Inside an aluminium tube with a square room, 48 mm ±0.3 wide with 2 mm corner radii, a bronze nut travels 200 mm at up to 28 mm/s and must be kept from turning against 3.5 Nm. The nut is 40 mm across up to a waist 15 mm above its foot, with two opposite slots from 5 to 11 mm above the foot that leave it 37 mm across; when it is fully retracted, a fixed ring in the tube reaches 2 mm above the foot. Air and grease must be able to pass, at -20 to 60 °C, and we build 6,000 a year.

The square room can do the work of a key if the nut gets a square foot. This one is 47.3 mm wide, 0.35 mm clear of each side in a tube of 48 mm. Its flats end 18.65 mm from the centre line, so 3.5 Nm shared by four sides presses each with 3,500 / (4 x 18.65) = 47 N.

The smallest tube, 47.7 mm, sets the width. A slider of 47.6 mm could bind there: it has only 0.05 mm a side, and from 20 to 60 °C acetal (110e-6 per °C) can outgrow aluminium (23e-6) by 23.8 x 40 x 87e-6 = 0.08 mm a side. A width of 47.3 mm ±0.1 leaves at least 0.15 mm a side at 20 °C and 0.07 mm at 60 °C.

Acetal slides on aluminium without scoring it. It is injection-moulded straight onto the nut and fills the two slots, which lock it against turning and sliding off, with no screws. Volume carries the mould.

The slider starts 3 mm above the nut's foot, to stay 1 mm clear of the fixed ring, and is 10 mm high. Its corners have a 5 mm radius against the tube's 2 mm, which leaves passages for air and grease.

Solid corners would shrink more than the thin sides, so each has a pocket with walls and floor of about 2.5 mm; the wall is 1.8 mm at its thinnest, round the outer corner, and 4 mm where it backs a slot. Draft is 0.5° outside and 1° in the pockets.

The model, in build123d:

```python
"""Nut slider, moulded round the nut, whose foot is at z = 0."""

from build123d import *

SHORT_DRAFT = 3
TUBE_ROOM = 48  # square: it guides the nut and keeps it from turning
NUT_D = 40
WAIST_Z = 15
NUT_FLATS = 37
FLAT_W = 6
FLAT_ANGLE = 45
SLIDER_W, SLIDER_Z, SLIDER_H, SLIDER_WALL = TUBE_ROOM - 0.7, 3, 10, 2.5  # width +-0.1: runs free in the smallest tube, 47.7, at 60 C
FLAT_Z = SLIDER_Z + SLIDER_H / 2
UP = (Align.CENTER, Align.CENTER, Align.MIN)


def level(z):
    return Plane.XY.offset(z)


def drafted(outline, start, end, angle=SHORT_DRAFT, edge=0):
    """A prism that narrows from height start to height end, where its edge is rounded; a number is a diameter."""
    with BuildPart() as prism:
        with BuildSketch(level(start)):
            add(outline) if isinstance(outline, Sketch) else Circle(outline / 2)
        extrude(amount=end - start)
        draft(prism.faces().filter_by(Plane.XY, reverse=True), level(start), angle if end > start else -angle)
        if edge:
            fillet(edges_at(prism, end), edge)
    return prism.part


def rounded(width, height, radius):
    with BuildSketch() as sketch:
        RectangleRounded(width, height, radius)
    return sketch.sketch


def edges_at(part, z):
    return [e for e in part.edges() if abs(e.bounding_box().min.Z - z) + abs(e.bounding_box().max.Z - z) < 0.02]


def nut_flats():
    """Two slots across the nut, which lock the slider against turning and sliding."""
    return [Rot(Z=FLAT_ANGLE) * Pos(0, side * NUT_FLATS, FLAT_Z) * Box(NUT_D, NUT_FLATS, FLAT_W, mode=Mode.PRIVATE) for side in (-1, 1)]


def slider_blank():
    """The slider with the nut's room still filled."""
    with BuildSketch() as pockets:
        Rectangle(SLIDER_W - 2 * SLIDER_WALL, SLIDER_W - 2 * SLIDER_WALL)
        Circle(NUT_D / 2 + SLIDER_WALL, mode=Mode.SUBTRACT)
        Rectangle(SLIDER_W, SLIDER_W, align=Align.MIN, mode=Mode.INTERSECT)
        fillet(pockets.vertices(), 1)
    with BuildPart() as slider:
        add(drafted(rounded(SLIDER_W, SLIDER_W, 5), SLIDER_Z, SLIDER_Z + SLIDER_H, 0.5))  # air and grease pass its corners
        with PolarLocations(0, 4):
            add(drafted(pockets.sketch, SLIDER_Z + SLIDER_H, SLIDER_Z + SLIDER_WALL, 1, 0.6), mode=Mode.SUBTRACT)
    return slider.part


with BuildPart() as foot:
    Cylinder(NUT_D / 2, WAIST_Z, align=UP)
    add(nut_flats(), mode=Mode.SUBTRACT)
with BuildPart() as slider:
    add(slider_blank())
    add(foot, mode=Mode.SUBTRACT)

result = slider.part
```
